The floor of a make-up case is a lined board with a thin decorative skin on its underside. This part is that skin.

- Board: 301.6 x 153.2 mm. Datum is its centre, x along the length.
- Side rails cover everything beyond y = ±72 mm; end angles cover everything beyond x = ±146 mm. Both need a flat surface beneath them.
- Four 3 mm rivets pass at x = ±144.5, y = ±68 mm. The panel must be free to shift 0.4 mm any way around them. A 6 mm shim bears on the skin at each.
- The frame's face stands 1 mm outside the skin's flat surface; nothing may stand beyond it.
- It must look bright and metallic, hide small scratches and wipe clean. The board carries the floor load.
- Indoor use; 60,000 a year.

The board gives the strength, so the skin only has to look right and wipe clean. Metallised ABS sheet, 0.4 mm thick, does both. It is vacuum-formed, trimmed, drilled and glued on.

Square pyramids at 7.8 mm pitch break up the surface so that scratches show less. They are 1 mm high, which brings their tips level with the frame and no further. Their faces slope 1 in 3.9, about 14°, so the sheet stretches only some 3 % there and leaves the mould freely. The borders of the pattern and of the flats around the rivets are steeper, at 45°: there the sheet stretches some 40 %, over 1 mm at most, and thins to about 0.28 mm.

The pattern stops 0.5 mm short of the rails and angles, which leaves flat margins of about 5 mm for them to cover. Around each rivet a flat land of 7 x 9 mm takes the 6 mm shim. The holes are 3.8 mm: the 3 mm rivet plus 0.4 mm all round, so the panel can find its place in the frame.

The part in FreeCAD (millimetres):

```python
"""Floor skin, drawn with its underside up: z = 0 is the flat surface, and the board's centre is at x = 0, y = WIDTH / 2 (105 mm)."""

from math import ceil
import FreeCAD as App
import Part
from FreeCAD import Vector

SIDES = (-1, 1)
LENGTH = 310
WIDTH = 210
WALL = 1  # of all profiles
RAIL, RAIL_R, ANGLE, RIM = 33, 28, 9, 10
PITCH, PYRAMID_H, FIELD_GAP = 7.8, 1, 0.5
FOIL, BOARD, LINING = 0.4, 2.5, 0.3
PANEL = FOIL + BOARD + LINING
EDGE_GAP = 0.4
RIVET = 3
PANEL_HOLE = RIVET + 2 * EDGE_GAP  # takes the rivet wherever the panel lies in its grooves
CAP_RIVET = 37
CAP_RIVET_IN = 10.5

X, Y, Z = Vector(1, 0, 0), Vector(0, 1, 0), Vector(0, 0, 1)

caps = [(s * (LENGTH / 2 - CAP_RIVET_IN), y) for s in SIDES for y in (WIDTH - CAP_RIVET, CAP_RIVET)]


def prism(points, across, along, half_length):
    """A profile of (across, z) points, extruded to both sides along an axis."""
    corners = [across * u + Z * v - along * half_length for u, v in points]
    return Part.Face(Part.makePolygon(corners + corners[:1])).extrude(along * (2 * half_length))


def ridges(across, along, a, b):
    """A slab with ridges of one pitch between a and b, their ends cut at 45 degrees."""
    n = ceil((b - a - 2 * FIELD_GAP) / PITCH)
    middle, half = (a + b) / 2, (b - a) / 2 - FIELD_GAP
    end_h = PYRAMID_H * (n * PITCH / 2 - half) / (PITCH / 2 - PYRAMID_H)  # where the end cut meets the last ridge
    points = [
        (a - RIM, -BOARD),
        (b + RIM, -BOARD),
        (b + RIM, 0),
        (middle + half, 0),
        (middle + half - end_h, end_h),
        *[(middle + (n - k) * PITCH / 2, PYRAMID_H * (k % 2)) for k in range(1, 2 * n)],
        (middle - half + end_h, end_h),
        (middle - half, 0),
        (a - RIM, 0),
    ]
    return prism(points, across, along, LENGTH)


def flared_ear(length, width, r, h):
    """A rounded rectangle that widens upwards at 45 degrees."""
    x, y = length / 2, width / 2
    bars = [
        prism([(-x, 0), (x, 0), (x + h, h), (-x - h, h)], X, Y, y - r),
        prism([(-y, 0), (y, 0), (y + h, h), (-y - h, h)], Y, X, x - r),
    ]
    quarter = Part.makeCone(r, r + h, h, Vector(0, 0, 0), Z, 90)
    corners = [
        quarter.rotated(Vector(0, 0, 0), Z, angle).translated(Vector(sx * (x - r), sy * (y - r), 0))
        for sx, sy, angle in ((1, 1, 0), (-1, 1, 90), (-1, -1, 180), (1, -1, 270))
    ]
    return bars[0].multiFuse(bars[1:] + corners).removeSplitter()


# Square pyramids of one pitch, where two sets of ridges cross. The sheet is flat under the rails and angles and around the rivets
shown = LENGTH / 2 - ANGLE
ear = flared_ear(7, 9, 3, 2 * PYRAMID_H)
lands = [ear.translated(Vector(x, y, 0)) for x, y in caps]
pattern = ridges(X, Y, -shown, shown).common(ridges(Y, X, RAIL, WIDTH - RAIL)).cut(lands)

skin_l = LENGTH - 2 * (WALL + PANEL)
skin_w = WIDTH - 2 * (RAIL_R + EDGE_GAP)
skin = Part.makeBox(
    skin_l, skin_w, 4 * PYRAMID_H, Vector(-skin_l / 2, (WIDTH - skin_w) / 2, -2 * PYRAMID_H)
)
holes = [Part.makeCylinder(PANEL_HOLE / 2, 2 * BOARD, Vector(x, y, -BOARD)) for x, y in caps]

result = skin.cut(holes).common(pattern).cut(pattern.translated(Vector(0, 0, -FOIL))).removeSplitter()
Part.show(result)
```
